- Holds up a sensor arm that reaches over the glass just before a furnace.
- Datum: the post's axis, on top of a 3 mm steel chain cover. y points toward the middle of the line.
- The cover, to which the post is welded, is flat from y -22 to 41. It lies loose on a roller rail, but for M8 screws 656 and 794 from the post, one each way along the line. Between them it is an open strip about 80 wide, as slots cut up the rest of its inner side.
- A roof column, 60 x 60 x 4, stands behind the post and runs past its whole height. Its face lies at y -33, and its middle is 5 off the post's along the line.
- The arm is a 40 x 40 tube along y, welded to the post's inner face. It lies between heights 199 and 239, and its tip is at y 487.
- The sensor weighs 70 g. Reckon with someone resting a hand on the tip: 200 N down.
- Warm, dry air.
- One per line, 20 a year.

The load that matters is the hand on the arm, not the sensor. 200 N at 487 bends the post with 97 N m down to the upper of the two screws that hold it to the column.

A piece of S235 hollow section, 40 x 60 x 3, takes that easily. It bends over its 40 side, where the modulus is about 7 cm3, so the stress is about 14 N/mm2, and 18 beside the upper screw's holes. The 60 side faces the arm and leaves 10 on each side of the 40 tube for the weld. The 40 side lies across the cover, from y -20 to 20, and so fits its flat with 2 to spare at the outer edge.

The cover can't hold the post by itself. Its nearer screw would take 53 of the 97 N m, which twists a strip 80 x 3 with about 220 N/mm2 in shear; S235 yields at 136, and the arm would sink toward the glass. So the post has two holes of 9 in its outer face, at heights 40 and 160, each with a hole of 15 opposite for head and key. Two screws M8x25 hold it to the column, and steel packing fills the gap of 13 at each. With 120 between them the upper one pulls with 0.8 kN, which is little for an M8.

The column's designer is asked for two M8 threads through its wall of 4, 120 apart and 5 off its middle. They are marked through the post and drilled at assembly, as the holes of 9 give only 0.5 each way and a welded frame strays further. Whoever takes the cover off undoes these two screws first.

The post is 239 long, so its top ends flush with the arm's. Two square saw cuts and the four holes for the column's screws are all the work. It is painted after welding, together with arm and cover.

The part in build123d (millimetres):

```python
"""Photocell post, built lying down: x is the height over the cover, y runs across the cover toward the middle of the line."""

from build123d import *

ARM = (40, 40, 4)
SHEET = 2
TABLE_TOP = 1020
TABLE_RAIL = (36, 120, 4)
TABLE_BED = TABLE_TOP - SHEET - TABLE_RAIL[1]  # the rails stand here
COVER_T = 3
COVER_TOP = TABLE_BED + TABLE_RAIL[1] + COVER_T
PHOTOCELL_POST = (40, 60, 3)
PHOTOCELL_Z = 1220
COLUMN_SCREWS = (40, 160)  # heights of the screws M8 that hold the post to the roof column
SCREW_HOLE, KEY_HOLE = 9, 15  # head and key pass through the wider hole
Y = Vector(0, 1, 0)


def hollow_section(section, x):
    """A cold-formed hollow section along x."""
    width, height, wall = section
    with BuildSketch(Plane.YZ.offset(x[0])) as sketch:
        RectangleRounded(width, height, 2 * wall)
        RectangleRounded(width - 2 * wall, height - 2 * wall, wall, mode=Mode.SUBTRACT)
    extrude(sketch.sketch, amount=x[1] - x[0])


def drill(d, points, way, depth):
    with Locations(*[Plane(point, z_dir=way).location for point in points]):
        Cylinder(d / 2, depth, align=(Align.CENTER, Align.CENTER, Align.MIN), mode=Mode.SUBTRACT)


section = PHOTOCELL_POST
x = (0, PHOTOCELL_Z + ARM[1] - COVER_TOP)

with BuildPart() as piece:
    hollow_section(section, x)
    drill(SCREW_HOLE, [(height, -section[0] / 2, 0) for height in COLUMN_SCREWS], Y, section[0] / 2)  # outer face
    drill(KEY_HOLE, [(height, 0, 0) for height in COLUMN_SCREWS], Y, section[0] / 2)  # inner face

result = piece.part
```
